This piece joins a vibrating parts track to its springs. The datum lies midway between the lower spring screws, with x along the track and z up. Two packs of 55 mm wide leaf springs rise from x ±35 at z 0, both leaning 15° toward +x. Their upper 9 mm holes lie 86 mm up the slope, at y ±15. A magnet's armature, with M4 threads at x 2 and 22, sits against the piece at z 73. The track rests on it at z 97, with M4 countersunk holes at x 12 and 46. The 1.9 kg assembly swings ±0.2 mm at 88 Hz, so about 116 N reverses through the joints. Forty a year.

A joint that reverses 88 times a second must not work loose, so I want one solid piece with deep threads. Armature and track set its height at 24 mm, and the leaf packs its length at 70 mm. Both ends lean 15°, so the leaves lie flat and are not bent when clamped.

The width matches the leaves at 55 mm. Each end has two M8 threads, 20 mm deep and square to the slanted face; S235 steel holds them better than aluminium under this load.

The armature's screws go in from above, in counterbores 10 mm deep that keep their heads under the track. Two M4 threads 14 mm deep hold the track. The profile is milled and the slanted threads are tapped in a jig. Nickel plating keeps off rust.

The part in build123d (millimetres):

```python
"""Track bar."""

import math
from functools import cache
from build123d import *

CLEAR = {3: 3.4, 4: 4.5, 5: 5.5, 6: 6.6, 8: 9, 10: 11, 12: 13}  # ISO 273
SINK = {3: 6.5, 4: 8, 5: 9.5, 6: 11, 8: 14}  # counterbores for ISO 4762
TABLE_TOP = 800
LEAF_W = 55
LEAF_HOLES = (86, 30)
LEAF_SLANT = 15
BOWL_LEAF_L = 148
BOWL_SLANT = 25
BOWL_CLAMP_L = 24
(SLANT_SIN, SLANT_COS, SLANT_TAN), (BOWL_SIN, BOWL_COS, BOWL_TAN) = ([f(math.radians(a)) for f in (math.sin, math.cos, math.tan)] for a in (LEAF_SLANT, BOWL_SLANT))
VIBRATOR_X, VIBRATOR_Z, VIBRATOR_HALF = 262, 843, 35  # middle of the lower leaf screws, and half their spacing
VIBRATOR_LEVELS = (TABLE_TOP - VIBRATOR_Z, 9, 33, 73, 97)
VIBRATOR_MAGNET_X = 12
VIBRATOR_SCREW = 10
TRACK_SCREWS = (274, 308)
UP = (0, 0, 1)
BOTH = (-1, 1)
HIGH = (Align.CENTER, Align.CENTER, Align.MAX)
CUT = Mode.SUBTRACT


def facing(point, way=UP):
    return Location(Plane(origin=point, z_dir=way))


def spots(points, z=0, way=UP):
    return [facing((x, y, z), way) for x, y in points]


def within(frames, places):
    return [frame * place for frame in frames for place in places]


def drill(d, depth, places):
    """Holes that go into the work from each place."""
    with Locations(*places):
        Cylinder(d / 2, depth, align=HIGH, mode=CUT)


def counterbore(size, depth, sunk, places):
    drill(CLEAR[size], depth, places)
    drill(SINK[size], sunk, places)


def outline(points, radius=0, plane=Plane.XY):
    with BuildSketch(plane) as sketch:
        with BuildLine():
            FilletPolyline(*points, radius=radius, close=True) if radius else Polyline(*points, close=True)
        make_face()
    return sketch.sketch


TRACK_SEATS = [Location(Plane((i * VIBRATOR_HALF, 0, 0), (SLANT_SIN, 0, SLANT_COS), (i * SLANT_COS, 0, -i * SLANT_SIN))) * Pos(LEAF_HOLES[0] / 2, 0, 0) for i in BOTH]
LEAF_ENDS, BOWL_LEAF_ENDS = ([Pos(i * apart / 2, 0, 0) for i in BOTH] for apart in (LEAF_HOLES[0], BOWL_LEAF_L - BOWL_CLAMP_L))
LEAF_SCREWS = spots([(0, i * LEAF_HOLES[1] / 2) for i in BOTH])
VIBRATOR_HOLES = [(VIBRATOR_MAGNET_X + i * VIBRATOR_SCREW, 0) for i in BOTH]
LEAF_THREAD = 20


def slanted(side, z):
    return side * VIBRATOR_HALF + z * SLANT_TAN, z


@cache
def make_track_bar():
    *_, low, top = VIBRATOR_LEVELS
    with BuildPart() as bar:
        extrude(outline([slanted(-1, low), slanted(1, low), slanted(1, top), slanted(-1, top)], plane=Plane.XZ), amount=LEAF_W / 2, both=True)
        drill(8, LEAF_THREAD, within(TRACK_SEATS, within(LEAF_ENDS[1:], LEAF_SCREWS)))
        counterbore(4, top - low, top - low - 14, spots(VIBRATOR_HOLES, top))
        drill(4, 14, spots([(x - VIBRATOR_X, 0) for x in TRACK_SCREWS], top))
    return bar.part


result = make_track_bar()
```
